Two small trailing wheels carry the nose of a 13.6 kg robotic mower over lawn, soft soil and gravel at 0.35 m/s. The wheel turns on a fixed 6 mm stainless axle, whose centre is the datum and runs 40 mm above the ground. At the axle the fork's cheeks stand 49.8 mm apart, and the rest of the fork stays 45 mm away from the axle. Each wheel bears about 22 N, and perhaps 320 N for a moment when it strikes a paving edge. It must not mark the lawn as it swivels. Mud and water get everywhere, and nobody greases it. 40,000 a year.

A narrow wheel would cut into soft turf, so this one uses most of the fork: the tread is 44 mm wide and the hub 48.2 mm, with 0.8 mm free at each side. The tread is crowned, 2.4 mm lower at its edges, so they don't dig in as the wheel swivels.

PP runs on the stainless axle without grease. As the bore widens outward, a new wheel bears only on a few millimetres in its middle; once these have worn to a band of 5 mm, 22 N on 6 × 5 mm is 0.7 MPa, still low for PP. Ball bearings would need seals against the mud.

The tool parts round the middle of the tread. A 3.4 mm web joins hub and rim, with six 2.4 mm ribs on each side against the blows. The rim thins from 4.4 mm at the web to 1.6 mm at its edges. The bore is 6.3 mm in the middle and widens outward for the core pins, which lets the wheel rock by about 1°.

The model, in CadQuery:

```python
"""Caster wheel."""

import cadquery as cq

CASTER_R = 40
CASTER_W = 44
AXLE_D = 6
FORK_HALF = 27.5


def ribs(count, r0, r1, thick, z0, z1, draft=0.5):
    """Radial ribs that stand on z0."""
    return (
        cq.Workplane("XY", origin=(0, 0, z0))
        .polarArray((r0 + r1) / 2, 0, 360, count)
        .rect(r1 - r0, thick)
        .extrude(z1 - z0, taper=draft)
    )


half, hub, bore = CASTER_W / 2, FORK_HALF - 3.4, AXLE_D / 2 + 0.15

wheel = (
    cq.Workplane("XZ")
    .moveTo(CASTER_R, 0)
    .threePointArc((CASTER_R - 0.712, 11.0532), (CASTER_R - 2.4, half))  # crowned tread
    .lineTo(CASTER_R - 4, half)
    .lineTo(CASTER_R - 4.4, 1.7)
    .lineTo(7, 1.7)
    .lineTo(6.6, hub)
    .lineTo(bore + 0.5, hub)
    .lineTo(bore + 0.22, hub - 0.5)
    .lineTo(bore, 0)
    .close()
    .revolve(360, (0, 0, 0), (0, 1, 0))
    .union(ribs(6, 6, CASTER_R - 3, 2.4, 1, half - 3))
    .mirror("XY", union=True)
)

result = wheel
```
